This part carries the four motors of a small racing quadcopter and ties the rest of the frame together. We need 1,000 a year.

Datum: the centre of the top face, x across, nose towards −y.

- Motor axes: (±95, ±82) mm. Mounts are four M3 on a 16 × 19 mm cross or four M2 on a 12 × 16 mm cross. A 5 mm shaft clip projects down.
- Posts, 6 mm round with M3 threads, stand at (±26.5, ±82), (±26.5, ±42.5) and (±26.5, ±27). Their screws seat from below on 4 mm shoulders, each with an O-ring round it, 3.8 mm inside and 1.5 mm thick.
- An upright camera plate, 1.2 mm thick, enters at (0, −70) with a 14 mm wide tab.
- A power board sits at the centre, M3 on a 30.5 mm square.
- A speed controller is tied on beside each motor.

Each motor lifts 5 N. A 50 N knock at a motor must leave no bend. Keep it light; it flies outdoors.

The 50 N knock decides the sheet. On a 68.5 mm lever from motor to corner post, a 23 mm wide arm less its 3.2 mm hole sees 259 MPa at 2 mm thick. That is about half the yield of 7075-T6. At 1.5 mm it would see 461 MPa, and each extra millimetre costs 42 g.

Spine, crossbars and pads are one flat laser-cut piece, so the four motor seats share one face and no arm joint can slip. Roots of 5 mm radius ease the corners where the arms leave the spine. Small round ears carry the eight inner posts at the spine's edges.

Each 28 mm pad has four diagonal slots that take both motor crosses, and a 6 mm hole for the clip. Post holes of 3.2 mm leave a 0.4 mm seat all round under the screw shoulders. The camera slot is 1.5 mm wide, for 0.3 mm of play. Each arm has a tie slot.

CAD program (build123d, mm):

```python
"""Bottom plate, drawn with its underside on Z = 0; the brief's datum, the top face, is at Z = 2."""

import math
from build123d import *

PLATE_T = 2
BODY_W = 53
BLEND_R = 1
MOTOR_SPAN = 190
MOTOR_BASE = 164
PAD_D = 28
ARM_W = 23
ARM_ROOT_R = 5
CLIP_HOLE_D = 6  # room for the clip on the motor shaft's end
MOTOR_CROSS = (16, 19)  # standard mount of 22 mm outrunners: four M3 on a 16 x 19 cross
SMALL_MOTOR_CROSS = (12, 16)  # standard mount of 18 mm outrunners: four M2, with washers, on a 12 x 16 cross
MOUNT_SLOT_W = 3.2  # for M3
SMALL_HOLE_D = 2.2  # for M2
MOTOR_SLOT_CIRCLES = (
    SMALL_MOTOR_CROSS[0] + MOUNT_SLOT_W - SMALL_HOLE_D,
    MOTOR_CROSS[1],
)
TIE_SLOT_W = 2.2
ARM_SLOT_SPAN = 110
ARM_EYE_PITCH = 19.5
ARM_EYE_D = 5
BAR_SLOT_L = 34
POST_D = 6
POST_ROWS = BODY_W  # the posts stand in line with the spine's edges
INNER_POST_PITCH = 85
SPACER_PITCH = 54
POST_HOLE_D = 3.2  # close M3 clearance, which leaves a seat for the screw's shoulder
SLOT_W = 3
EYE_D = 6
CENTRE_HOLE_D = 19
BOARD_SLOT_SQUARES = (29, 43.5)  # at the outer ends an M3 nut or washer still clears the spacers and their rings
STRAP_ROWS = 38.5
STRAP_SLOT_L = 22.5
BAY_HOLE_PITCH = 80
BAY_HOLE_D = 18
BAY_SLOT_L = 45
SIDE_SLOT_ROWS = 34.5
SIDE_SLOT_PITCH = 88
SIDE_SLOT_L = 37
SIDE_EYE_PITCH = 23.5
CAMERA_Y = -70
TAB_W = 14
PLATE_TAB_SLOT_W = 1.5  # as narrow as the laser cuts in the bottom plate
TAB_PLAY = 0.15  # by which a slot's straight flanks are longer than its tab


def corners(across, along):
    """The four corners of a rectangle about the origin."""
    return [(x * across / 2, y * along / 2) for y in (-1, 1) for x in (-1, 1)]


MOTORS = corners(MOTOR_SPAN, MOTOR_BASE)
CORNER_POSTS = corners(POST_ROWS, MOTOR_BASE)
INNER_POSTS = corners(POST_ROWS, INNER_POST_PITCH)
STANDOFFS = CORNER_POSTS + INNER_POSTS
SPACERS = corners(POST_ROWS, SPACER_PITCH)
ARM_SLOTS = corners(ARM_SLOT_SPAN, MOTOR_BASE)
SIDE_SLOTS = corners(SIDE_SLOT_ROWS, SIDE_SLOT_PITCH)


def diagonal_slots(near, far, width):
    """Four slots at 45 degrees, for screws anywhere between two hole circles."""
    with BuildSketch(mode=Mode.PRIVATE) as slots:
        with PolarLocations((near + far) / 4, 4, start_angle=45):
            SlotCenterToCenter((far - near) / 2, width)
    return slots.sketch


def square_mount(squares, width):
    """Diagonal slots for boards whose holes lie on a square between two sizes."""
    return diagonal_slots(*(side * math.sqrt(2) for side in squares), width)


def controller_openings():
    """Cable hole, board slots and strap slots in the middle of the spine."""
    with BuildSketch(mode=Mode.PRIVATE) as openings:
        Circle(CENTRE_HOLE_D / 2)
        add(square_mount(BOARD_SLOT_SQUARES, MOUNT_SLOT_W))
        with GridLocations(STRAP_ROWS, 0, 2, 1):
            SlotOverall(STRAP_SLOT_L, SLOT_W, rotation=90)
    return openings.sketch


def bay_openings():
    """Lightening holes and tie slots of the spine's front and rear bays."""
    with BuildSketch(mode=Mode.PRIVATE) as openings:
        with GridLocations(0, BAY_HOLE_PITCH, 1, 2):
            Circle(BAY_HOLE_D / 2)
            SlotOverall(BAY_SLOT_L, SLOT_W, rotation=90)
        with Locations(*SIDE_SLOTS):
            SlotOverall(SIDE_SLOT_L, SLOT_W, rotation=90)
            with GridLocations(0, SIDE_EYE_PITCH, 1, 2):
                Circle(EYE_D / 2)
    return openings.sketch


def tab_slot(width):
    """Slot for one tab of the camera plate; its flanks guide the tab, and its round ends relieve the tab's corners."""
    with BuildSketch(mode=Mode.PRIVATE) as slot:
        SlotCenterToCenter(TAB_W + TAB_PLAY, width)
    return slot.sketch


def on_sides(vertices, reach):
    """The corners on the two long edges of the spine, within reach of its middle."""
    return vertices.filter_by(lambda v: abs(abs(v.X) - BODY_W / 2) < 1e-6 and abs(v.Y) < reach)


with BuildPart() as plate:
    # Spine, crossbars, motor pads and ears
    with BuildSketch() as outline:
        Rectangle(BODY_W, MOTOR_BASE)
        with GridLocations(0, MOTOR_BASE, 1, 2):
            Rectangle(MOTOR_SPAN, ARM_W)
        fillet(on_sides(outline.vertices(), MOTOR_BASE / 2), ARM_ROOT_R)
        with Locations(*MOTORS):
            Circle(PAD_D / 2)
        pad_necks = outline.vertices().filter_by(lambda v: POST_ROWS < abs(v.X) < MOTOR_SPAN / 2)
        fillet(pad_necks, BLEND_R)
        with Locations(*INNER_POSTS, *SPACERS):
            Circle(POST_D / 2)
        fillet(on_sides(outline.vertices(), INNER_POST_PITCH / 2 + POST_D), BLEND_R)
    extrude(amount=PLATE_T)
    # Motor mounts
    with BuildSketch():
        with Locations(*MOTORS):
            Circle(CLIP_HOLE_D / 2)
            add(diagonal_slots(*MOTOR_SLOT_CIRCLES, MOUNT_SLOT_W))
    extrude(amount=PLATE_T, mode=Mode.SUBTRACT)
    # Tie slots of the arms and crossbars
    with BuildSketch():
        with Locations(*ARM_SLOTS):
            Rectangle(ARM_EYE_PITCH, TIE_SLOT_W)
            with GridLocations(ARM_EYE_PITCH, 0, 2, 1):
                Circle(ARM_EYE_D / 2)
        with GridLocations(0, MOTOR_BASE, 1, 2):
            SlotOverall(BAR_SLOT_L, TIE_SLOT_W)
    extrude(amount=PLATE_T, mode=Mode.SUBTRACT)
    # Openings of the spine
    with BuildSketch():
        add(controller_openings())
        add(bay_openings())
        with Locations((0, CAMERA_Y)):
            add(tab_slot(PLATE_TAB_SLOT_W))
    extrude(amount=PLATE_T, mode=Mode.SUBTRACT)
    with Locations(*STANDOFFS, *SPACERS):
        Hole(POST_HOLE_D / 2)

result = plate.part
```
